This plate closes the left end of an indoor circuit breaker's L-shaped steel case and carries one end of its main shaft. Places are (y, z): y from the case's front, z from its underside, in mm.

- 2.5 mm sheet wraps the plate's edge except at the open front. Its outside corners are (0, 0), (390, 0), (390, 68), (212, 68), (165, 215), (165, 435) and (0, 435).
- A 50 mm bearing sleeve enters from outside at (143, 117), with up to 2.7 kN, shared by a boss inside.
- A 12 mm pivot rod is pushed in at (238, 35). Trunnions of 20 mm are greased through (309, 41.5).
- Earth bosses with 13.9 mm shanks sit at (282, 52) and (352, 52).
- A board's tray takes M4 screws at (38, 376), (38, 199) and (106, 287). A cable passes at (45, 44.5).
- Half of the breaker, which weighs at most 100 kg, hangs from a hook at (137, 403).

2,000 a year.

The plate has to close the case, hold a bearing sleeve and take a lifting hook. It is 2.5 mm S235 sheet, cut by laser, because the loads are small: even without the boss, the sleeve presses with 2,700 / (50 × 2.5) = 22 MPa.

Its outline lies 2.5 mm inside the wrap's corners, so the wrap covers the cut edge except at the front. The sleeve's seat is bored only after the case is welded, in line with the one opposite, since welding would pull a finished bore out of place. A hole cut at the full 50 mm would leave nothing to bore, so the laser cuts it at 46 mm, which leaves 2 mm a side. The boss inside is bored in the same pass, so its designer is asked to start it at 46 mm too.

The 36 mm lifting hole leaves 11.5 mm of sheet above it. Half the weight is at most 100 × 9.81 / 2 = 491 N, which gives 491 / (2 × 11.5 × 2.5) = 9 MPa in shear.

The pivot rod gets an 18 mm hole, so it passes without lining up exactly. The M4 holes are tapped straight into the sheet, which gives 2.5 / 0.7 = 3.6 threads. The plate also has a 22 mm port and eleven spare holes of 5 and 6 mm.

CAD program (OpenSCAD, mm):

```openscad
// Left side plate.

$fn = 96;
eps = 0.1;

CASE_H = 435;
CASE_D = 390;
BOX_D = 165;
KNEE_Z = 215;
SHELF_Y = 212;
SHELF_Z = 68;
SHEET = 2.5;
LIP_H = 20;
HOOD_LINE = [[CASE_D, SHELF_Z], [SHELF_Y, SHELF_Z], [BOX_D, KNEE_Z], [BOX_D, CASE_H], [0, CASE_H], [0, CASE_H - LIP_H]];
LIFT_HOLE = [137, 403];
LIFT_D = 36;
EARTH_BOSSES = [[282, 52], [352, 52]];
SPARE_HOLES = [[86, 364], [136, 245], [136, 185], [85, 63]];
LEFT_SPARE_HOLES = [[21, 245], [30, 181], [21, 183], [108, 158], [30, 131], [30, 78.5], [30, 63.5]];
CABLE_HOLE = [45, 44.5];
CABLE_HOLE_D = 12;
LEFT_PORT = [30, 304];
PORT_D = 22;  // the board's tray shuts it from inside
MAIN = [143, 117];
SLEEVE_D = 50;
SLEEVE_STOCK = 2;  // a side, bored away once the case is welded
PIVOT = [238, 35];
PIVOT_HOLE_D = 18;
PIN_HOLE = [309, 41.5];
PIN_HOLE_D = 21;
BOARD_SCREWS = [[38, 376], [38, 199], [106, 287]];

function radial(centre, radius, angle) = centre + radius * [cos(angle), sin(angle)];

function heading(start, end) = atan2(end.y - start.y, end.x - start.x);

function unit(v) = v / norm(v);

// The points of one corner (u, v, radius), rounded between its neighbours.
function rounded(before, here, after) =
    let (point = [here.x, here.y], radius = here[2])
    radius == 0 ? [point] :
    let (
        back = unit([before.x, before.y] - point),
        ahead = unit([after.x, after.y] - point),
        half = acos(back * ahead) / 2,
        centre = point + unit(back + ahead) * radius / sin(half),
        first = heading(centre, point + back * radius / tan(half)),
        sweep = sign(cross(ahead, back)) * (180 - 2 * half),
        steps = ceil($fn * abs(sweep) / 360)
    )
    [for (i = [0:steps]) radial(centre, radius, first + sweep * i / steps)];

// A face through corners (u, v, radius).
module outline(corners) {
    n = len(corners);
    polygon([for (i = [0:n - 1])
        each rounded(corners[(i + n - 1) % n], corners[i], corners[(i + 1) % n])]);
}

// The corners of a line's parallel on its left.
function beside(line, distance) =
    let (
        last = len(line) - 2,
        ways = [for (i = [0:last]) heading(line[i], line[i + 1])]
    )
    [for (i = [0:last + 1])
        let (
            arrive = ways[max(i - 1, 0)],
            leave = ways[min(i, last)],
            turn = (leave - arrive + 540) % 360 - 180
        )
        radial(line[i], distance / cos(turn / 2), arrive + turn / 2 + 90)];

// Holes right through the piece, along z.
module holes(d, places) {
    for (place = places)
        translate([place.x, place.y, -eps])
            cylinder(d = d, h = SHEET + 2 * eps);
}

bores = [[5, LEFT_SPARE_HOLES], [CABLE_HOLE_D, [CABLE_HOLE]], [PORT_D, [LEFT_PORT]], [4, BOARD_SCREWS]];

inside = beside(HOOD_LINE, SHEET);

difference() {
    linear_extrude(SHEET)
        outline([
            [SHEET, SHEET, SHEET],
            [CASE_D - SHEET, SHEET, SHEET],
            [CASE_D - SHEET, SHELF_Z - SHEET, 0],
            concat(inside[1], 2 * SHEET),
            concat(inside[2], 2 * SHEET),
            concat(inside[3], SHEET),
            concat(inside[4], SHEET)
        ]);
    holes(SLEEVE_D - 2 * SLEEVE_STOCK, [MAIN]);
    holes(LIFT_D, [LIFT_HOLE]);
    holes(PIVOT_HOLE_D, [PIVOT]);  // the pivot rod goes in here
    holes(PIN_HOLE_D, [PIN_HOLE]);  // the trunnions are greased through here
    holes(14, EARTH_BOSSES);
    holes(6, SPARE_HOLES);
    for (bore = bores)
        holes(bore[0], bore[1]);
}
```
